This part carries a robot arm's shaft, so that a child's pull never reaches the gear motor behind it. Two per robot, 100 a year, indoors.

Measure z outward from the mounting plate's face, along the shaft.

- Plate: 84 mm high, with a recess 60 mm across and 2.3 deep, and four M5 threads on a 72 mm circle at 45 degrees.
- Gear motor's screws: four M5 button heads in that recess, on a 40 mm circle. They reach 49.5 mm across and out to z = 0.5.
- Clutch inside: 40 mm across, z = 3 to 57, turning.
- Two bearings 6804 (20 x 32 x 7): z = 73 to 80 and 136 to 143. A circlip DIN 471 20 x 1.2 on the shaft turns just inside the inner one.
- End cap: seats at z = 145, with a 32 mm spigot that reaches in to z = 143.2. Three M4 screws on a 42 mm circle, one of them straight up, need 8 mm of thread.

The load is 150 N downward on the arm, at z = 372. The bearings must stay in line.

Alignment decides the process. Both bearing seats are one 32 mm bore, cut from the outer end in one pass on the lathe. It ends at z = 73 on a shoulder with a 29 mm hole, which clears the circlip.

I turn the part from 6061-T6 bar. Over the clutch the bore is 51 mm and the outside 58, so the wall is 3.5 mm and the clutch has 5.5 mm of air. The motor screws' heads have 0.75 mm, so the bore can't be much smaller at the pilot. The load gives about 55 Nm at the flange: 55 Nm / 7,700 mm3 = 7 MPa.

Toward the cap the outside steps down to 52 mm. That leaves a 10 mm wall round the bearings, with the M4 threads in its middle and 3 mm of metal on either side.

A 60 mm pilot, 2 mm long, centres it in the plate. The flange is 84 mm across, as high as the plate, and 6 mm thick. Its four M5 screws see about 390 N each at most, far below their preload.

The model, in build123d:

```python
"""Shoulder housing. Here z runs outward from the robot's middle, so the plate's face lies at z = 167; -y is up."""

from math import cos, radians, sin
from build123d import *

ARM_BACK, ARM_FORWARD = 65, 185
PITCH = {3: 0.5, 4: 0.7, 5: 0.8, 6: 1.0, 8: 1.25, 12: 1.75, 22: 1.0}
TAP_DRILL = {3: 2.5, 4: 3.3, 5: 4.2, 6: 5.0, 8: 6.8, 12: 10.2}
CLEAR = {3: 3.4, 4: 4.5, 5: 5.5, 6: 6.6, 8: 9.0}
SHORT_THREAD = 8
PROFILE = 20
POST_Y = 150
BEARING = (20, 32, 7)
PLATE_AT, PLATE_T, PLATE_HEIGHT = POST_Y + PROFILE / 2, 7, 84
PLATE_FACE = PLATE_AT + PLATE_T
HOUSING_PILOT, HOUSING_FLANGE, HOUSING_PCD, HOUSING_DS, HOUSING_STEP, HOUSING_END = (60, 2), 6, 72, (58, 52), 232, 312
BEARING_AT = (240, 303)
CAP_PCD = 42
MID_SWING = (ARM_FORWARD - ARM_BACK) / 2
HANGING = (Align.CENTER, Align.CENTER, Align.MAX)


def turned(profile, mode=Mode.ADD):
    """Revolves a closed profile of radius and height about z."""
    with BuildSketch(Plane.XZ) as section:
        Polygon(*profile, align=None)
    revolve(section.sketch, Axis.Z, mode=mode)


def drilled(d, depth):
    Cylinder(d / 2, depth, align=HANGING, mode=Mode.SUBTRACT)


def tapped(d, depth):
    drilled(d, depth)
    drilled(TAP_DRILL[d], depth + 3 * PITCH[d])


def circle_of(count, diameter, start=0):
    return [(diameter / 2 * cos(radians(start + 360 * k / count)), diameter / 2 * sin(radians(start + 360 * k / count))) for k in range(count)]


def at(points, z=0, plane=Plane.XY):
    return [plane.location * Pos(x, y, z) for x, y in points]


HOUSING_THREADS = circle_of(3, CAP_PCD, 90 + MID_SWING)
LEAD = 0.5
HOUSING_START = PLATE_FACE - HOUSING_PILOT[1]
HOUSING_OUTSIDE = [(HOUSING_DS[1] / 2 - LEAD, HOUSING_END), (HOUSING_DS[1] / 2, HOUSING_END - LEAD), (HOUSING_DS[1] / 2, HOUSING_STEP + 9), (HOUSING_DS[0] / 2, HOUSING_STEP + 4),
                   (HOUSING_DS[0] / 2, PLATE_FACE + HOUSING_FLANGE), (PLATE_HEIGHT / 2, PLATE_FACE + HOUSING_FLANGE)]
HOUSING_FOOT = [(HOUSING_PILOT[0] / 2 - LEAD, HOUSING_START), (HOUSING_PILOT[0] / 2 - 0.025, HOUSING_START + LEAD), (HOUSING_PILOT[0] / 2 - 0.025, PLATE_FACE), (PLATE_HEIGHT / 2, PLATE_FACE)]
HOUSING_SEAT = [(BEARING[1] / 2 + LEAD, HOUSING_END), (BEARING[1] / 2, HOUSING_END - LEAD), (BEARING[1] / 2, BEARING_AT[0]), (14.5, BEARING_AT[0])]
HOUSING_ROOM = [(25.5, HOUSING_START), (25.5, HOUSING_STEP), (14.5, HOUSING_STEP)]

with BuildPart() as housing:
    turned(HOUSING_FOOT + HOUSING_OUTSIDE[::-1] + HOUSING_SEAT + HOUSING_ROOM[::-1])
    with Locations(at(circle_of(4, HOUSING_PCD, 45), PLATE_FACE + HOUSING_FLANGE)):
        drilled(CLEAR[5], HOUSING_FLANGE)
    with Locations(at(HOUSING_THREADS, HOUSING_END)):
        tapped(4, SHORT_THREAD)

result = housing.part
```
